While an underwater drone's electronics are out of their hull, a loaded tray hangs from the circuit board behind it and sags. A pair of these parts, one at each side, holds it level.

- Lower fixing: an M2.5 screw, upright, through a horizontal board. The board's top at this screw is the datum.
- Upper fixing: an M2.5 screw, lying fore and aft, through the front face of an upright board, 44.4 mm aft and 25.7 mm above the datum, straight behind it.
- Each part takes a pull of about 5 N fore and aft.
- The boards' distance varies by a few tenths of a millimetre.
- The assembly slides into a bore of 42.8 mm radius, whose axis lies 26.9 mm inboard of the upper screw and 26.9 mm below it.
- Dry air inside the hull; 16,000 a year.

Two screws at right angles, one straight behind the other, call for a strip with a tab bent at each end. It has no twist, so the same piece serves left and right.

5 N is little: at the upper bend, 5.5 mm from the screw, it makes 27.5 N·mm, or 26 MPa in a strip 6.4 mm wide and 1 mm thick. 5052 sheet takes about 190 MPa and folds cleanly at a 1 mm inside radius. A progressive die pierces, trims and folds it in one pass, which pays at this volume.

The strip climbs at 27° between the tabs. The upper hole is round, 2.8 mm. The lower one is a slot, 0.8 mm longer, which takes up the boards' tolerance before the screw is tightened.

The ends are rounded to 3 mm. A square upper corner would reach a radius of 42.8 mm and touch the hull's bore; the rounded one clears it by about 1.2 mm.

The part in build123d (millimetres):

```python
"""Tray stay. Its origin is under its slotted foot."""

import math
from build123d import *

TUBE_Y = (34, 268)
SPIGOT_L = 15
POST_R = 38
SHORT_POST = 20
BOARD_T = 1.6
POST_XZ = POST_R * math.sqrt(0.5)
DRIVE_BOARD_Y = TUBE_Y[1] - SPIGOT_L - SHORT_POST
TRAY_T = 1.5
TRAY_Z = -4.9
STAY_T, STAY_W, STAY_TAB = 1, 6.4, 5.5  # two stays from the top of the drive board carry the tray level while it is out of the tube
MAIN_HOLES = (2 * POST_XZ, 48)
MAIN_Y = 163
BOARD_Z = TRAY_Z - TRAY_T + 6


def tan(degrees):
    return math.tan(math.radians(degrees))


STAY_FOOT = (MAIN_Y + MAIN_HOLES[1] / 2, BOARD_Z + BOARD_T)  # y and z of its seat on the main board
STAY_RUN, STAY_RISE = DRIVE_BOARD_Y - BOARD_T - STAY_FOOT[0], POST_XZ - STAY_FOOT[1]
STAY_SLOPE = math.degrees(math.atan2(STAY_RISE - STAY_TAB, STAY_RUN - STAY_TAB))
STAY_HOLE, STAY_SLOT = 2.8, 0.8

end, low, high = STAY_W / 2 + STAY_SLOT / 2, STAY_T * tan(STAY_SLOPE / 2), STAY_T * tan(45 - STAY_SLOPE / 2)
outside = [(STAY_TAB, 0), (STAY_RUN, STAY_RISE - STAY_TAB)]
inside = [(STAY_RUN - STAY_T, STAY_RISE - STAY_TAB + high), (STAY_TAB - low, STAY_T)]
with BuildPart() as stay:
    with BuildSketch(Plane.YZ) as side:
        Polygon((-end, 0), *outside, (STAY_RUN, STAY_RISE + end), (STAY_RUN - STAY_T, STAY_RISE + end), *inside, (-end, STAY_T), align=None)
        for bends, radius in ((outside, 2 * STAY_T), (inside, STAY_T)):
            fillet([side.vertices().sort_by_distance((*bend, 0))[0] for bend in bends], radius)
    extrude(amount=STAY_W / 2, both=True)
    fillet([*stay.edges().filter_by(Axis.Z).group_by(Axis.Y)[0], *stay.edges().filter_by(Axis.Y).group_by(Axis.Z)[-1]], 3)
    with BuildSketch():
        SlotCenterToCenter(STAY_SLOT, STAY_HOLE, rotation=90)
    with BuildSketch(Plane.XZ.offset(-STAY_RUN)), Locations((0, STAY_RISE)):
        Circle(STAY_HOLE / 2)
    extrude(amount=STAY_T, mode=Mode.SUBTRACT)

result = stay.part
```
